A floor-cleaning robot looks ahead through its bumper with an infrared obstacle and dock sensor, and this part closes the opening in front of it while hiding the sensor from view. The bumper's wall is 2.2 mm thick, with an outside radius of 173.8 mm about the robot's upright axis at 34.5 mm above the floor, leaning inward 0.6° as it rises; the opening is 84 mm wide, runs from 39 to 75 mm above the floor and has 5 mm corners. Behind it stands a fixed wall of 163 mm radius, toward which the bumper moves 4 mm when the 3.6 kg robot runs into furniture at 0.3 m/s; 30,000 are needed a year.

The part must pass infrared, look black and survive knocks, so it is moulded in black, infrared-passing polycarbonate.

Its face follows the bumper's cone and lies flush with it, so there is no edge to catch on furniture. A seam of 0.3 mm all round lets it drop into the opening. Behind the wall a flange reaches 2 mm past the opening on every side. It gives the glue a land. Since the flange lies behind the wall, a blow from the front pulls on this bond, which therefore runs all the way round.

The flange is 1.2 mm thick, which makes the pane 3.4 mm thick in the middle. Its back lies at a radius of about 170 mm, so roughly 3 mm stay free of the fixed wall at full bumper travel. The mould parts through the flange. A gate in the flange's own edge would freeze at 1.2 mm, long before the 3.4 mm pane is packed, and leave sinks in the face. An overlap gate 2 mm thick therefore crosses the back of the flange at the bottom and feeds the pane from behind, at its lower edge. It is trimmed off flush, and the bumper and the black pane hide the mark.

The model, in FreeCAD:

```python
"""Front window."""

import math

import FreeCAD as App
import Part
from FreeCAD import Vector

WALL = 2.2
TALL_DRAFT = 0.6
LEAN = math.tan(math.radians(TALL_DRAFT))
BEAD_Z = 34.5
BODY_R = 173.8
RIM_Z = 20
SHOULDER_Z = 80
FRONT_WINDOW = (-42, 42, 39, 75, 5)
WINDOW_SEAM, WINDOW_FLANGE, WINDOW_FLANGE_T = 0.3, 2, 1.2

SHOULDER_R = BODY_R - LEAN * (SHOULDER_Z - BEAD_Z)
BUMPER_INSIDE = [(SHOULDER_R - WALL, SHOULDER_Z - 1), (SHOULDER_R - WALL + LEAN * (SHOULDER_Z - 1 - RIM_Z), RIM_Z)]


def window_prism(window, grow=0):
    """The window's rounded outline, drawn along x through the front wall."""
    start, end, bottom, top, r = window
    box = Part.makeBox(60, end - start + 2 * grow, top - bottom + 2 * grow, Vector(-180, start - grow, bottom - grow))
    corners = [e for e in box.Edges if e.BoundBox.XLength > 1]
    return box.makeFillet(r + grow, corners)


def bumper_room(inset=0):
    """What the bumper's wall encloses, less an inset."""
    (top_r, top_z), (foot_r, foot_z) = BUMPER_INSIDE
    return Part.makeCone(foot_r - inset, top_r - inset, top_z - foot_z, Vector(0, 0, foot_z))


def window_pane(window):
    """Flush with the bumper, on a flange that is glued behind it."""
    body = Part.makeCone(BODY_R, SHOULDER_R, SHOULDER_Z - BEAD_Z, Vector(0, 0, BEAD_Z))
    pane = body.common(window_prism(window, -WINDOW_SEAM))
    flange = window_prism(window, WINDOW_FLANGE).common(bumper_room())
    return pane.fuse(flange).cut(bumper_room(WINDOW_FLANGE_T)).removeSplitter()


result = window_pane(FRONT_WINDOW)
Part.show(result)
```
